Hirers of an air gripper change its hoses constantly and wear out the threads. This replaceable piece sits between the aluminium body and the hose fitting, at both ports.

Measured from the port's face:
- Port: M5 x 0.8, threaded 7.2 deep, floor at 8.4, in a round spot face of 10 mm whose rim stands up to 3.4 mm high.
- Sealing washer: 7.8 x 4 x 0.6, squeezed to 0.5; it must not drop off when the piece is unscrewed.
- Hose fitting: M5, up to 5 mm of thread.
- In one port a foam disc, 4 x 3.2, lies on the floor and must be pinched by about a quarter.
- Air passage of at least 2 mm; 0.6 MPa; coolant.
- Turned with an ordinary socket spanner; a step in the body stands 6.5 mm from the centre of one port.
- 3,000 a year.

Free-cutting brass C360 suits small threads. Hexagon bar saves milling the spanner flats, so the piece is sawn off, turned from both ends and nickel plated against coolant.

The hexagon is 7 mm across flats, 8.1 over the corners, and fits inside the 10 mm spot face. That leaves 1 mm of wall outside the M5 thread. It is 7.5 mm high, so more than 4 mm stands above the rim for a spanner.

The stud reaches 6.5 mm below the shoulder, or 6.0 into the port over the squeezed washer. The room left under it is 8.4 - 6.0 = 2.4 mm, which pinches the 3.2 mm disc by a quarter. Next to the shoulder the stud is relieved to 3.9 mm over 1.3 mm. The washer's 4 mm bore sits there, held captive by the thread. A 2 mm hole runs right through.

The part in FreeCAD (millimetres):

```python
"""Port adapter. Its shoulder at z = 0, the male thread toward -z."""

import FreeCAD as App
import Part
from FreeCAD import Vector
from math import cos, radians, sin, tan

lead_in = 0.3
port_m = 5
port_passage = 2
adapter_af, adapter_h = 7, 7.5
adapter_male, adapter_relief_d, adapter_relief_w = 6.5, 3.9, 1.3
adapter_thread, adapter_drill, thread_chamfer = 5, 6.2, 0.5
tap_drill = {2: 1.6, 3: 2.5, 5: 4.2, 6: 5}
drill_point = 118


def tapped(m, thread, drill):
    """The room of a chamfered, tapped hole that runs down from z = 0."""
    r, drill_r = m / 2, tap_drill[m] / 2
    point_h = drill_r / tan(radians(drill_point / 2))
    mouth = Part.makeCone(r, r + lead_in, lead_in, Vector(0, 0, -lead_in))
    threaded = Part.makeCylinder(r, thread - lead_in, Vector(0, 0, -thread))
    drilled = Part.makeCylinder(drill_r, drill - thread, Vector(0, 0, -drill))
    point = Part.makeCone(0, drill_r, point_h, Vector(0, 0, -drill - point_h))
    return mouth.multiFuse([threaded, drilled, point])


# Hexagon, with a corner on +x
corner_r = adapter_af / 2 / cos(radians(30))
corners = [Vector(corner_r * cos(radians(60 * i)), corner_r * sin(radians(60 * i)), 0) for i in range(6)]
hexagon = Part.Face(Part.makePolygon(corners + corners[:1]))
body = hexagon.extrude(Vector(0, 0, adapter_h))

# Male thread, with its relief under the shoulder and a chamfered end
relief = Part.makeCylinder(adapter_relief_d / 2, adapter_relief_w, Vector(0, 0, -adapter_relief_w))
male = Part.makeCylinder(port_m / 2, adapter_male - thread_chamfer - adapter_relief_w,
                         Vector(0, 0, thread_chamfer - adapter_male))
tip = Part.makeCone(port_m / 2 - thread_chamfer, port_m / 2, thread_chamfer, Vector(0, 0, -adapter_male))
adapter = body.multiFuse([relief, male, tip]).removeSplitter()

# Tapped port from the top, and the passage through all
port = tapped(port_m, adapter_thread, adapter_drill).translated(Vector(0, 0, adapter_h))
passage = Part.makeCylinder(port_passage / 2, 2 * adapter_h, Vector(0, 0, -adapter_h))
adapter = adapter.cut(port).cut(passage).removeSplitter()

result = adapter
Part.show(result)
```
